Between a round flange and a servo motor, this piece encloses a 40 mm jaw coupling and holds the motor in line, against 7 N m and the motor's overhanging weight. With the flange's rear face as datum, the flange is 84 mm across and has four M4 screws on a 70 mm circle at 22°, 112°, 202° and 292°, reaching 6.5 mm in, and two 3 mm dowels at 0° and 180° on that circle, reaching 5 mm in; the motor seats 87 mm behind, with a 70 mm pilot up to 3 mm long and four M5 screws on a 90 mm circle at 45°. The coupling's two clamp screws, 21 and 65 mm behind the datum and 14.5 mm off the axis, must be reachable from outside, under a 1 mm cover 18 x 80 mm with an M3 screw at 5 mm where an opening is needed; 400 a year.

One piece keeps both ends in line without a joint, and at 400 a year it is milled from aluminium 6061 bar. It has an 84 mm flange 9 mm thick, a 61 mm neck and a 90 mm square block 47 mm long. A 44 mm bore leaves 2 mm round the coupling and 8.5 mm of wall in the neck.

The motor's clamp screw is reached straight through an M10 plug hole in the side, 65 mm back and 14.5 mm above the axis.

For the other, a slot 19 mm wide runs along the top with its floor 28 mm above the axis, pierced by a window 12 mm wide. With the hub turned about 35°, a hexagon key comes in slantwise. The 6 mm of metal under the slot floor also takes the cover's M3 thread.

The motor's recess is 3.5 mm deep, so its flange seats before its pilot does.

The model, in CadQuery:

```python
"""Motor block A."""

import math
import cadquery as cq

EDGE = 0.5  # broken edges and lead-ins
REAM_STOCK, REAM_RUN_OUT = 0.2, 0.5  # the drill before a reamer: under its size, and past its depth
DOWEL_TIGHT = -0.02
FLANGE_TURN = 22  # of the screws in the round flange of A, degrees
NECK_D, NECK_FILLET, BLOCK_FLANGE_T, BLOCK_L, BLOCK_CHAMFER = 61, 2, 9, 47, 1  # motor block of A
COVER_SLOT_W, COVER_SLOT_L, COVER_SLOT_R, COVER_FLOOR = 19, 81, 6.5, 28  # the slot along its top
WINDOW_W, WINDOW_FROM, WINDOW_TO = 12, 14, 76  # over the coupling and the screw hub's clamp screw
COVER_SCREW = 3
COVER_SCREW_AT = 5
RELIEF_D, RELIEF_DEPTH, RELIEF_INSET = 16, 2, 3.5  # at the block's near top corner

flange_pitch = 70  # bolt circle
flange_screw = 4
case_w = 84  # the diameter of the round flange
case_l = 40  # flange and neck
case_bore = 44
dowel = (3, 10)
plate_circle = 70  # dowels
plate_w = 90
plate_r = 5
access_plug, plug_pitch, plug_l = 10, 1, 8  # DIN 906, in the far side
access_at = 25  # behind the front face of the motor block
motor_circle = 90
motor_pilot = 70
motor_pilot_depth = 3.5
motor_screw, motor_pitch, motor_drill = 5, 0.8, 4.2
motor_screw_l = 20
motor_screw_out = 1  # the screws stand off by the motor's flange; those of A are run in for delivery
hub_screw_at = 14.5  # off the axis

length = case_l + BLOCK_L
dowel_depth = dowel[1] / 2 + 0.5
motor_thread = math.ceil(motor_screw_l - motor_screw_out + 2 * motor_pitch)


def bore(places, d, depth):
    return places.circle(d / 2).extrude(-depth)


# block, neck and round flange
neck = cq.Workplane("XY").circle(NECK_D / 2).extrude(-case_l)
flange = (
    cq.Workplane("XY")
    .circle(case_w / 2)
    .extrude(-BLOCK_FLANGE_T)
    .edges("%CIRCLE")
    .chamfer(EDGE)
)
mount = (
    cq.Workplane("XY")
    .workplane(offset=-case_l)
    .rect(plate_w, plate_w)
    .extrude(-BLOCK_L)
    .edges("|Z")
    .fillet(plate_r)
    .faces("<Z or >Z")
    .edges()
    .chamfer(BLOCK_CHAMFER)
    .union(neck)
    .union(flange)
    .edges("%CIRCLE")
    .filter(lambda e: abs(e.radius() - NECK_D / 2) < 0.01)
    .fillet(NECK_FILLET)
)

# bore and motor pilot, with their lead-ins
pilot_floor = motor_pilot_depth - length
inside = (
    cq.Workplane("XZ")
    .polyline([
        (0, 0),
        (case_bore / 2 + EDGE, 0),
        (case_bore / 2, -EDGE),
        (case_bore / 2, pilot_floor),
        (motor_pilot / 2, pilot_floor),
        (motor_pilot / 2, EDGE - length),
        (motor_pilot / 2 + EDGE, -length),
        (0, -length),
    ])
    .close()
    .revolve(360, (0, 0, 0), (0, 1, 0))
)
mount = mount.cut(inside)

# holes in the front and rear faces
rear = cq.Plane(origin=(0, 0, -length), xDir=(1, 0, 0), normal=(0, 0, -1))
flange_holes = cq.Workplane("XY").polarArray(flange_pitch / 2, FLANGE_TURN, 360, 4)
dowel_holes = cq.Workplane("XY").polarArray(plate_circle / 2, 0, 360, 2)
motor_holes = cq.Workplane(rear).polarArray(motor_circle / 2, 45, 360, 4)
mount = (
    mount.cut(bore(flange_holes, flange_screw, BLOCK_FLANGE_T))
    .cut(bore(dowel_holes, dowel[0] + DOWEL_TIGHT, dowel_depth))
    .cut(bore(dowel_holes, dowel[0] - REAM_STOCK, dowel_depth + REAM_RUN_OUT))
    .cut(bore(motor_holes, motor_screw, motor_thread))
    .cut(bore(motor_holes, motor_drill, motor_thread + 3 * motor_pitch))
)

# cover slot, window and cover screw
cover_slot = (
    cq.Workplane("ZX", origin=(0, COVER_FLOOR, 0))
    .rect(2 * COVER_SLOT_L, COVER_SLOT_W)
    .extrude(plate_w)
    .edges("|Y")
    .fillet(COVER_SLOT_R)
)
window = (
    cq.Workplane("ZX", origin=(0, COVER_FLOOR, 0))
    .center(-(WINDOW_FROM + WINDOW_TO) / 2, 0)
    .slot2D(WINDOW_TO - WINDOW_FROM, WINDOW_W)
    .extrude(-COVER_FLOOR)
)
cover_hole = cq.Workplane("ZX", origin=(0, COVER_FLOOR, -COVER_SCREW_AT))
mount = mount.cut(cover_slot).cut(window).cut(bore(cover_hole, COVER_SCREW, COVER_FLOOR))

relief_place = cq.Workplane(
    "ZX", origin=(RELIEF_INSET - plate_w / 2, plate_w / 2, -(case_l + RELIEF_INSET))
)
mount = mount.cut(bore(relief_place, RELIEF_D, RELIEF_DEPTH))

# The plug in the far side of the motor block, in line with the motor hub's clamp screw.
side_port = cq.Workplane("YZ", origin=(plate_w / 2, hub_screw_at, -(case_l + access_at)))
mount = (
    mount.cut(bore(side_port, access_plug, plug_l + 2 * plug_pitch))
    .cut(bore(side_port, access_plug - plug_pitch, plate_w / 2))
)

result = mount
```
